- Crossbeam in a soft starter's case. It carries three busbar insulators and shuts off the duct that leads air from the fan to the heat sink's fins.
- Two per unit, one turned by 180°; 6,000 a year.
- Datum, mm: x from the centreline, h outward from the case's middle, d forward from the cabinet plate.
- Case tabs: face at d 118, M4 at x ±89, h 141. Side walls: inner faces at x ±99.5.
- Insulators: M8 bolts from behind at x 0 and ±60, h 110.
- Heat sink: front face at d 70, ending at h 105. 
- Fan: x ±60, from h 130.5 outward, reaching forward to d 123.
- Live bars come to h 88.5; keep 5.5 of air.
- Fan lead: grommet for an 8 mm hole, groove 2 wide, at x 88, h 115.
- Load: 3 kg of bars and contactors, plus 22 N sideways per insulator.

Air that slips past the fins does not cool the sink, so this beam is also the duct's wall. A flange bent back from the web ends at d 71, 1 mm short of the heat sink's face. The rail is 197 mm wide and leaves 1 mm at each side wall.

The fan reaches through the rail's plane. The web therefore stops at h 129.5, and two arms run on beside the fan, past the screws at h 141. The opening between them is 122 mm wide, which leaves 1 mm on each side of the fan.

The flange's face is at h 96. That is 7.5 mm from the live bars in height alone, against the 5.5 mm required.

The rail is 2 mm galvanised steel, which fits the grommet's groove, turret punched and bent once. Side pull and weight add up to at most 3 × 22 + 29 = 95 N, or 95 / (2 × 4 × 2) = 6 MPa at the two M4 screws.

The part in OpenSCAD (millimetres):

```openscad
// Bar rail. x runs as in the brief and y is its h; z = 0 is the web's back face, at d 118.

$fn = 96;

SIDES = [-1, 1];
RAIL_H = 141;
RAIL_D = 118;
RAIL_X = 89;
CLEAR_4 = 4.5;
CLEAR_8 = 9;
PHASE = 60;
PHASES = [-PHASE, 0, PHASE];
JOINT_H = 110;
SINK_D = 70;
RAIL_T = 2;  // sheet, and its inner bend radius
RAIL_W = 197;
RAIL_ARM = 37.5;
RAIL_IN = 96;
RAIL_OUT = 129.5;
RAIL_END = 164.5;
BAFFLE = RAIL_D + RAIL_T - SINK_D - 1;
GROMMET_HOLE = 8;
GROMMET_AT = [88, 115];

eps = 0.01;
x = RAIL_W / 2;
root = RAIL_IN + 2 * RAIL_T;

// A whole outline from its right half.
function mirrored(half) =
    concat(half, [for (i = [len(half) - 1 : -1 : 0]) [-half[i][0], half[i][1]]]);

// A square bend and its leg. The sheet runs on toward +x from the origin,
// with its outer face on y = 0, and the leg goes toward +y.
module flange(width, reach, t) {
    linear_extrude(height = width, center = true) {
        intersection() {
            translate([0, 2 * t])
                difference() {
                    circle(r = 2 * t);
                    circle(r = t);
                }
            square(2 * t);
        }
        translate([t, 2 * t])
            square([t, reach - 2 * t]);
    }
}

module hole(d) {
    translate([0, 0, -eps])
        cylinder(h = RAIL_T + 2 * eps, d = d);
}

module rail() {
    difference() {
        linear_extrude(height = RAIL_T)
            polygon(mirrored([
                [x, root],
                [x, RAIL_END],
                [x - RAIL_ARM, RAIL_END],
                [x - RAIL_ARM, RAIL_OUT]
            ]));
        for (v = PHASES)
            translate([v, JOINT_H, 0])
                hole(CLEAR_8);
        for (s = SIDES)
            translate([s * RAIL_X, RAIL_H, 0])
                hole(CLEAR_4);
        translate(GROMMET_AT)
            hole(GROMMET_HOLE);
    }
    translate([0, root, RAIL_T])
        rotate([-90, 0, -90])
            flange(RAIL_W, BAFFLE, RAIL_T);
}

rail();
```
